- Two of these carry a diesel engine's cooling pack from the engine itself, so that radiator and fan move together on the rubber mounts.
- Origin: the upper engine bolt. x runs forward to the radiator, z up.
- Engine: three M12 bolts at (0, 0), (0, -61) and (-45, -78). The arm is clamped flat between the engine's pad and its support leg.
- Cradle: a steel angle across both arms. Its underside is at z = -95, from x = 252 to 347; its front leg hangs down at x = 347. The inside bend radius is 4 mm.
- The radiator's rubber pads stand at x = 296.
- A fan guard's floor lies at z = 10, from x = 41 forward. The arm passes below it.
- Load: an estimated 60 kg pack with coolant, at an assumed 3 g in handling: 60 x 9.81 x 3 / 2 = 883 N an arm.
- Engine shaking at 25 and 50 Hz, rain and oil.
- 600 a year.

The arm is a cantilever that reaches 296 mm from the engine's bolts to the radiator's pads. A flat plate on edge does this with no fold. It is laser cut from 8 mm S235, welds well to the cradle, and serves on either side of the engine.

Its height follows the bending moment. Under the cradle it is about 55 mm, and it grows to roughly 150 mm near the bolts. The highest stress comes just behind the cradle, 95 mm from the pads, where the plate is still 55 mm high: 883 x 95 / (8 x 55² / 6) = 21 MPa. S235 yields at 235 MPa, which leaves a wide reserve for shaking.

The top edge slopes down ahead of the engine, so it passes below the guard's floor. The front end fits into the cradle's angle, and its 6 mm corner clears the 4 mm bend. Three 13.5 mm holes take the M12 bolts. Powder coat goes on after welding.

The model, in CadQuery:

```python
"""Radiator arm, drawn in the generator set's frame: the upper engine bolt is at x = -566, z = 678, and forward to the radiator is -x."""

import cadquery as cq

TRAY_T = 4
ARM_T = 8
LEG_BOLTS = [(-566, 678), (-566, 617), (-521, 600)]
CRADLE_Z = 587
CRADLE_X = -913
CLEAR = {4: 4.5, 5: 5.5, 6: 6.6, 8: 9, 10: 11, 12: 13.5}


def make_radiator_arm():
    top = CRADLE_Z - TRAY_T
    # corners (x, z, radius)
    corners = [
        (CRADLE_X, 530, 5),
        (-817, 526, 40),
        (-767, 540, 40),
        (-560, 542, 10),
        (-502, 580, 10),
        (-502, 620, 12),
        (-548, 698, 10),
        (-586, 698, 10),
        (-763, 596, 40),
        (-805, top, 20),
        (CRADLE_X, top, 6),
    ]
    arm = (
        cq.Workplane("XZ")
        .polyline([(x, z) for x, z, _ in corners])
        .close()
        .extrude(ARM_T / 2, both=True)
    )
    for x, z, r in corners:
        arm = arm.edges(cq.selectors.NearestToPointSelector((x, 0, z))).fillet(r)

    bolts = (
        cq.Workplane("XZ")
        .pushPoints(LEG_BOLTS)
        .circle(CLEAR[12] / 2)
        .extrude(ARM_T, both=True)
    )
    return arm.cut(bolts)


result = make_radiator_arm()
```
